Busbars are screwed to three terminals of a 1200 V module. This piece holds the nuts under them and is pushed in from one end as the last step. Datum: module centre, z from the heat sink, mm.
- Channel: 15.3 wide at its floor (z 16.5), 15.5 at z 28.5; open at x −53, closed at x 39.2. Three sleeves in it leave 15.4.
- Housing deck z 23; pads 22 long at x −28, 0 and 28 rise to z 28.5. The carrier must fill the channel flush with both.
- Terminal bridges over the pads: underside z 29.
- Nuts: ISO 4032 M6, 10 across flats, 5.2 high; 5 Nm. Screw tips reach down to z 20.2.
- Catch: a sprung barb on the channel floor, 8 wide and 1.2 high, its blunt face at x −37.8 looking toward +x.
- 50,000 a year.

One strip, 91.7 mm long and 15 mm wide, carries all three nuts, so a single push fits them. It is moulded in glass-filled, flame-retardant PBT. Three blocks rise to z 28.5, which leaves 0.5 mm under the bridges.

Each hexagon pocket is 10.3 mm across below its lead-in chamfer and 5.4 mm deep. The screw lifts the nut 0.7 mm against the bridge, and 4.3 mm of its height stays in the pocket's straight part, so it can't turn. The blind well below ends at z 19.7, 0.5 mm past the longest screw.

The strip is cored from below to 1.5 mm walls, with bosses round pockets and wells, so it needs no undercut. A rib inside the coring stops 0.25 mm from the barb's blunt face and keeps the strip from sliding out. The leading end is chamfered by 0.7 mm to find its way through the sleeves.

The part in build123d (millimetres):

```python
"""Nut carrier."""

from functools import cache
from build123d import *

CASE_L = 106
SHOULDER = 23
PAD_TOP = 28.5
EDGE_R = 0.4
DRAFT = 1
FIT_DRAFT = 0.5
PLAY = 0.15
PITCH = 28
PAD_L = 22
PAD_R = 0.6
CARRIER_W = 15
CHANNEL_FLOOR = 16.5
MOUTH = 0.7
CARRIER_WALL = 1.5
CATCH_X = -37.8
RIB_W = 2
NUT_AF = 10
POCKET_DEPTH, POCKET_LEAD, SCREW_WELL_D, SCREW_WELL_DEPTH = 5.4, 0.4, 6.6, 3.4  # for 10 of screw entry
CARRIER_START, CARRIER_END = 2 * PLAY - CASE_L / 2, PITCH + PAD_L / 2
NUT_Z = PAD_TOP - POCKET_DEPTH
FROM_LEFT = (Align.MIN, Align.CENTER)


def level(z):
    return Plane.XY.offset(z)


def down_from(z):
    return -level(z)


def top_faces(builder):
    return builder.faces().group_by(Axis.Z)[-1]


pads = GridLocations(PITCH, 0, 3, 1).locations  # midpoint, DC minus, DC plus


@cache
def carrier_room():
    """The coring of the nut carrier, from below."""
    width = CARRIER_W - 2 * CARRIER_WALL
    with BuildPart() as room:
        with BuildSketch(level(CHANNEL_FLOOR)), Locations((CARRIER_START + CARRIER_WALL, 0)):
            RectangleRounded(CARRIER_END - CARRIER_START - 2 * CARRIER_WALL, width, PAD_R, align=FROM_LEFT)
        extrude(amount=SHOULDER - CARRIER_WALL - CHANNEL_FLOOR, taper=FIT_DRAFT)
        with BuildSketch(level(CHANNEL_FLOOR)), Locations(pads):
            RectangleRounded(PAD_L - 2 * CARRIER_WALL, width, PAD_R)
        extrude(amount=PAD_TOP - CARRIER_WALL - CHANNEL_FLOOR, taper=FIT_DRAFT)
        fillet(top_faces(room).edges(), EDGE_R)
        with BuildSketch(down_from(PAD_TOP)), Locations(pads):  # bosses round the pockets
            RegularPolygon(NUT_AF / 2 + PLAY + CARRIER_WALL, 6, major_radius=False)
        extrude(amount=POCKET_DEPTH + CARRIER_WALL, taper=FIT_DRAFT, mode=Mode.SUBTRACT)
        with BuildSketch(down_from(NUT_Z)), Locations(pads):  # and round the screw wells
            Circle(SCREW_WELL_D / 2 + CARRIER_WALL)
        extrude(amount=SCREW_WELL_DEPTH + CARRIER_WALL, taper=DRAFT, mode=Mode.SUBTRACT)
        with BuildSketch(down_from(PAD_TOP)), Locations((CATCH_X + PLAY, 0)):  # the rib that the barb catches
            Rectangle(-PITCH - CATCH_X - SCREW_WELL_D / 2 - CARRIER_WALL / 2, RIB_W, align=FROM_LEFT)
        extrude(amount=PAD_TOP - CHANNEL_FLOOR, taper=FIT_DRAFT, mode=Mode.SUBTRACT)
    return room.part


with BuildPart() as carrier:
    with BuildSketch(level(CHANNEL_FLOOR)), Locations((CARRIER_START, 0)):
        Rectangle(CARRIER_END - CARRIER_START, CARRIER_W, align=FROM_LEFT)
    extrude(amount=SHOULDER - CHANNEL_FLOOR, taper=FIT_DRAFT)
    fillet(top_faces(carrier).edges().sort_by(Axis.X)[0], EDGE_R)
    with BuildSketch(level(CHANNEL_FLOOR)), Locations(pads):
        Rectangle(PAD_L, CARRIER_W)
    extrude(amount=PAD_TOP - CHANNEL_FLOOR, taper=FIT_DRAFT)
    chamfer(carrier.faces().sort_by(Axis.X)[-1].edges().group_by(Axis.Z)[1], MOUTH)  # leads it in through the sleeves
    fillet(top_faces(carrier).edges().filter_by(Axis.Y).sort_by(Axis.X)[:-1], EDGE_R)
    with BuildSketch(down_from(PAD_TOP)), Locations(pads):  # nut pockets
        RegularPolygon(NUT_AF / 2 + PLAY, 6, major_radius=False)
    extrude(amount=POCKET_DEPTH, taper=FIT_DRAFT, mode=Mode.SUBTRACT)
    chamfer([edge for face in top_faces(carrier) for edge in face.inner_wires().edges()], POCKET_LEAD)
    with BuildSketch(down_from(NUT_Z)), Locations(pads):  # blind wells for the screws' tips
        Circle(SCREW_WELL_D / 2)
    extrude(amount=SCREW_WELL_DEPTH, taper=DRAFT, mode=Mode.SUBTRACT)
    add(carrier_room(), mode=Mode.SUBTRACT)

result = carrier.part
```
